- Lifts the moving end of a drag chain above the carriage that pulls it.
- Datum: top of the beam under the carriage.
- The carriage's top face is 122 mm up, 20 mm thick, with two M5 threads 50 mm apart across the chain.
- The chain's end piece stands on this part. Its foot is 24 mm along the chain, 84 mm across and 10 mm thick, with two 5.5 mm holes 50 mm apart. Its pivot is 35 mm above its underside.
- The chain's lower run has its pivots 37 mm above the beam. Its loop needs at least 150 mm between the upper and lower pivots.
- Pull: up to 100 N either way.
- Dust and some spatter. 240 a year.

Set straight on the carriage, the chain's upper pivot would be 122 + 35 = 157 mm up, only 120 mm above the lower one. The loop needs 150 mm, so at least 30 mm is missing. A height of 50 mm gives 170 mm and leaves the loop some ease.

A solid block is the simplest way: flat bar in aluminium 6061-T6, sawn and drilled, 40 x 80 mm in plan. It weighs 0.42 kg and rides on the carriage, where steel would weigh three times that.

Two long M5 screws pass through the chain's foot and the block into the carriage, so the block needs no threads. Its holes are 6.6 mm, which forgives a drill that wanders over 50 mm.

100 N at the pivot, 85 mm above the carriage, tips the block over its edge 20 mm from the screws. Each screw then pulls about 0.2 kN.

The model, in FreeCAD:

```python
"""Chain riser. Origin in the middle of its underside, on the carriage's top face, 122 mm above the brief's datum; x runs along the chain."""

import FreeCAD as App
import Part
from FreeCAD import Vector

CLEAR = {3: 3.4, 4: 4.5, 5: 5.5, 6: 6.6, 8: 9, 10: 11, 12: 13.5, 16: 17.5}  # ISO 273 medium
LINK_HOLES = 50
RISER = (40, 80, 50)
Z = Vector(0, 0, 1)

riser = Part.makeBox(*RISER, Vector(-RISER[0] / 2, -RISER[1] / 2, 0))
holes = [
    Part.makeCylinder(CLEAR[6] / 2, RISER[2], Vector(0, s * LINK_HOLES / 2, 0), Z)
    for s in (-1, 1)
]
riser = riser.cut(holes)

result = riser
Part.show(result)
```
